Users tie or hook 1 mm wire to this arm, which turns with the output of a micro servo. It must offer several radii on both sides of the axis, out to 12.5 mm, where it carries 0.4 kg in normal use and 12 N when the servo stalls at 0.147 N m. It fits a 20-tooth spline, 4.8 mm over crests and 4.3 mm over roots, whose top stands 3.2 mm above the case roof. A 2 × 5 mm tapping screw with a 3.8 mm head, 1.7 mm high, goes into the spline's end. The arm is pushed on by thumb with up to 40 N and must not rub on the roof. One goes on each of 300,000 servos a year.

Acetal suits a part that is pushed on and off a spline and has wire working in its holes. It is injection moulded, parted round the middle of the arms.

Two arms span 28 mm and taper from 7.8 mm to 4.6 mm tips, as the bending falls off outwards. Each has five 1.2 mm holes, from 4.5 to 12.5 mm. Holes of 1.0 mm would leave no play for the 1 mm wire, which would jam or not go in; 1.2 mm gives it 0.2 mm of play, and still leaves 0.8 mm between the holes. At the innermost hole a stall gives 12 N × 8 mm = 96 N mm on a section 6.6 × 1.8 mm, only 7 MPa.

The hub is 7.0 mm across and takes in 2.7 mm of the spline, with a flared mouth. Its teeth see about 8 MPa at stall. The socket's floor lands on the spline's top, which sets the hub 0.5 mm above the roof. The screw clamps a 0.7 mm web there, with its head partly sunk in a 4.8 mm recess.

The part in build123d (millimetres):

```python
"""Horn. It is built up from z = 0 at the hub's underside, 0.5 mm above the case roof.

HORN_Z, HORN_TOP, HORN_SEAT and SPLINE_TOP are heights from the underside of the case, whose roof is at 26.5.
"""

from math import acos, degrees, radians, tan
from build123d import *

DRAFT = 0.6
SHORT_LEAD_IN = 0.2
HORN_SCREW_HOLE = 2.2
SPLINE_TEETH, SPLINE_D, SPLINE_ROOT_D, SPLINE_TOP, SPLINE_PLAY = 20, 4.8, 4.3, 29.7, 0.1
HORN_Z, HORN_TOP, HORN_ARM_H, HORN_HUB_D = 27.0, 31.3, 1.8, 7.0
HORN_SPAN, HORN_WIDTH, HORN_TIP_D = 28.0, 7.8, 4.6
HORN_RECESS_D, HORN_SEAT, HORN_EDGE_R = 4.8, 30.4, 0.35
HORN_HOLES, HORN_HOLE_D, HORN_HOLE_FIRST, HORN_HOLE_PITCH = 5, 1.2, 4.5, 2.0  # the holes give 1 mm wire 0.2 mm of play
REACH = HORN_HOLE_FIRST + (HORN_HOLES - 1) * HORN_HOLE_PITCH
ON_BASE = (Align.CENTER, Align.CENTER, Align.MIN)
HANGING = (Align.CENTER, Align.CENTER, Align.MAX)
SLOPE = tan(radians(DRAFT))


def level(z):
    return Plane.XY.offset(z)


def polar(radius, angle):
    return Vector(radius, 0).rotate(Axis.Z, angle)


def spline_outline(play=0.0):
    """Serrations with flat crests and roots."""
    pitch, crest, root = 360 / SPLINE_TEETH, (SPLINE_D + play) / 2, (SPLINE_ROOT_D + play) / 2
    tooth = [(root, -0.4), (crest, -0.12), (crest, 0.12), (root, 0.4)]
    with BuildSketch() as spline:
        Polygon(*[polar(r, (k + part) * pitch) for k in range(SPLINE_TEETH) for r, part in tooth], align=None)
    return spline.sketch


def horn_outline():
    """Two arms that taper from the hub to round tips."""
    tip_x, hub_r, tip_r = (HORN_SPAN - HORN_TIP_D) / 2, HORN_WIDTH / 2, HORN_TIP_D / 2
    lean = degrees(acos((hub_r - tip_r) / tip_x))
    with BuildSketch() as arms:
        with BuildLine():
            for a in (0, 180):
                tip = polar(tip_x, a)
                Line(polar(hub_r, a - lean), tip + polar(tip_r, a - lean))
                ThreePointArc(tip + polar(tip_r, a - lean), tip + polar(tip_r, a), tip + polar(tip_r, a + lean))
                Line(tip + polar(tip_r, a + lean), polar(hub_r, a + lean))
                ThreePointArc(polar(hub_r, a + lean), polar(hub_r, a + 90), polar(hub_r, a + 180 - lean))
        make_face()
    return arms.sketch


top, arm = HORN_TOP - HORN_Z, HORN_TOP - HORN_Z - HORN_ARM_H
with BuildPart() as horn:
    extrude(level(arm) * horn_outline(), HORN_ARM_H)
    fillet(horn.edges().filter_by(Plane.XY), HORN_EDGE_R)
    with Locations((0, 0, arm)):
        Cone(HORN_HUB_D / 2 - arm * SLOPE, HORN_HUB_D / 2, arm, align=HANGING)
    fillet(horn.edges().group_by(Axis.Z)[0], SHORT_LEAD_IN)
    extrude(spline_outline(SPLINE_PLAY), SPLINE_TOP - HORN_Z, mode=Mode.SUBTRACT)
    Cone(SPLINE_D / 2 + SPLINE_PLAY, SPLINE_ROOT_D / 2 - SPLINE_PLAY, 2 * SHORT_LEAD_IN, align=ON_BASE, mode=Mode.SUBTRACT)
    with Locations((0, 0, top)):
        CounterBoreHole(HORN_SCREW_HOLE / 2, HORN_RECESS_D / 2, HORN_TOP - HORN_SEAT)
    with GridLocations(HORN_HOLE_FIRST + REACH, 0, 2, 1), GridLocations(HORN_HOLE_PITCH, 0, HORN_HOLES, 1):
        Hole(HORN_HOLE_D / 2)

result = horn.part
```
